One side of a robot's wrist pivots on this piece, which also houses the flat reducer that drives the tool flange. Distances run outward from the wrist's side face.

- Wrist: H7 bore of 50 mm with an O-ring at its mouth, and twelve M3 threads on an 80 mm circle.
- Pivot bearing 6814, 70 x 90 x 10 mm, from +10 to +20, in the forearm. The forearm's bore is 88 mm inside the bearing.
- Reducer: 62 mm body, mounting face at +7.5, centring spigot 49.5 mm across and 2 mm long. It has ten M3 screws on a 56 mm circle.
- Its output carries a 40 mm flange that turns in a 47 x 4 mm seal, from 0 to +4. A bevel pinion's shaft goes on into the wrist.

Twisting the forearm puts 216 N m across two pivot bearings 116 mm apart. Grease lies on the wrist's side. We need 300 a year.

The bearing sees 216 / 0.116 = 1.9 kN, and the reducer has to sit inside it. With a 70 mm journal outside and a 62.6 mm bore inside, 3.7 mm of wall is left. That is why I choose C45 steel: it keeps a thin journal round and takes a press fit.

The piece is a stepped cup, turned throughout. A spigot 6 mm long enters the wrist and carries the side load, and the twelve M3 screws clamp it there. Their flange is 87 mm across, which just passes the forearm's 88 mm bore, and 4 mm thick. A 73.6 mm shoulder backs the bearing's inner ring.

The cup's floor, at +7.5, has ten M3 threads 5 mm deep and a 49.5 mm recess that centres the reducer. Beneath it lies the 47 mm seat for the seal. A 44 mm hole lets the pinion's shaft through.

The part in FreeCAD (millimetres):

```python
"""Trunnion, along z from the middle of the forearm. The wrist's side face is z = 47, and +z points outward."""

import math
import FreeCAD as App
import Part
from FreeCAD import Vector

LEAD = 0.5  # the usual chamfer; this part's are 0.3
FIT = 0.02  # a spigot is this much under its bore, on the radius
RING_PRESS = 0.02
PITCH = {3: 0.5, 4: 0.7, 5: 0.8, 6: 1, 8: 1.25, 10: 1.5, 12: 1.5, 16: 1.5, 25: 1.5, 32: 1.5, 50: 1.5}
CLEARANCE = {3: 3.4, 4: 4.5, 5: 5.5, 6: 6.6, 8: 9, 10: 11, 16: 18}


def polar(radius, angle, centre=(0, 0)):
    return (centre[0] + radius * math.cos(math.radians(angle)), centre[1] + radius * math.sin(math.radians(angle)))


def circle(across, count, centre=(0, 0), start=None):
    """A bolt circle; it straddles its axes unless a start angle is given."""
    start = 180 / count if start is None else start
    return [polar(across / 2, start + 360 * k / count, centre) for k in range(count)]


def drilled(top, floor, d, spots):
    return [Part.makeCylinder(d / 2, top - floor, Vector(x, y, floor)) for x, y in spots]


def tapped(top, floor, d, spots):
    """A blind thread is drilled two pitches deeper than it is tapped."""
    deeper = 2 * PITCH[d]
    core = (d - PITCH[d]) / 2
    tools = []
    for x, y in spots:
        thread = Part.makeCylinder(d / 2, top - floor, Vector(x, y, floor))
        pilot = Part.makeCylinder(core, deeper, Vector(x, y, floor - deeper))
        tools.append(thread.fuse(pilot))
    return tools


def broken(profile, size=LEAD):
    """A turned profile with its square outside corners chamfered."""
    places = [Vector(x, y, 0) for x, y in profile]
    turn = math.copysign(1, sum(a.cross(b).z for a, b in zip(places, places[1:] + places[:1])))
    out = []
    for k, here in enumerate(places):
        come, go = here - places[k - 1], places[(k + 1) % len(places)] - here
        shortest = min(come.Length, go.Length)
        come.normalize()
        go.normalize()
        if here.x and come.cross(go).z * turn > 0.99 and shortest > 2.5 * size:
            before, after = here - come * size, here + go * size
            out += [(before.x, before.y), (after.x, after.y)]
        else:
            out.append(profile[k])
    return out


FAR_BEARING = (70, 90, 10)
FAR_BEARING_LEVEL = 57
WRIST_SIDE = 46
TRUNNION_SCREWS = circle(80, 12)
PINION_ROOM = 50
TRUNNION_FROM, TRUNNION_FLANGE, J6_LEVEL = WRIST_SIDE + 1, 4, 54.5
FAR_JOURNAL = (FAR_BEARING[0] + RING_PRESS) / 2
# Radii and levels from the case's mounting face, z = 0; the output looks along +z.
J6_REDUCER = {
    "flange": (31, -21.5, 0),  # radius, from, to
    "front": (24.75, 2),  # radius, to
    "output": (22, -23, 3),  # radius, from, face
    "case_screws": (3, circle(56, 10)),  # size, spots
}  # a flat unit of size 17, 62 x 26.5
J6_OUTPUT = J6_LEVEL - J6_REDUCER["output"][2]
PINION_SEAL, PINION_SEAL_LEVEL = (40, 47, 4), J6_OUTPUT - 4.5
TRUNNION = broken([
    (22, TRUNNION_FROM - 6),
    (PINION_ROOM / 2 - FIT, TRUNNION_FROM - 6),
    (PINION_ROOM / 2 - FIT, TRUNNION_FROM),
    (43.5, TRUNNION_FROM),
    (43.5, TRUNNION_FROM + TRUNNION_FLANGE),
    (36.8, TRUNNION_FROM + TRUNNION_FLANGE),
    (36.8, FAR_BEARING_LEVEL),
    (FAR_JOURNAL, FAR_BEARING_LEVEL),
    (FAR_JOURNAL, FAR_BEARING_LEVEL + FAR_BEARING[2]),
    (J6_REDUCER["flange"][0] + 0.3, FAR_BEARING_LEVEL + FAR_BEARING[2]),
    (J6_REDUCER["flange"][0] + 0.3, J6_LEVEL),
    (J6_REDUCER["front"][0], J6_LEVEL),
    (J6_REDUCER["front"][0], J6_LEVEL - 2.3),
    (PINION_SEAL[1] / 2, J6_LEVEL - 2.3),
    (PINION_SEAL[1] / 2, PINION_SEAL_LEVEL),
    (22, PINION_SEAL_LEVEL),
], 0.3)

screw_holes = drilled(TRUNNION_FROM + TRUNNION_FLANGE, TRUNNION_FROM, CLEARANCE[3], TRUNNION_SCREWS)
case_screws = tapped(J6_LEVEL, J6_LEVEL - 5, *J6_REDUCER["case_screws"])

points = [Vector(r, 0, z) for r, z in TRUNNION]
profile = Part.Face(Part.makePolygon(points + points[:1]))
piece = profile.revolve(Vector(0, 0, 0), Vector(0, 0, 1), 360)

result = piece.cut(screw_holes + case_screws)
Part.show(result)
```
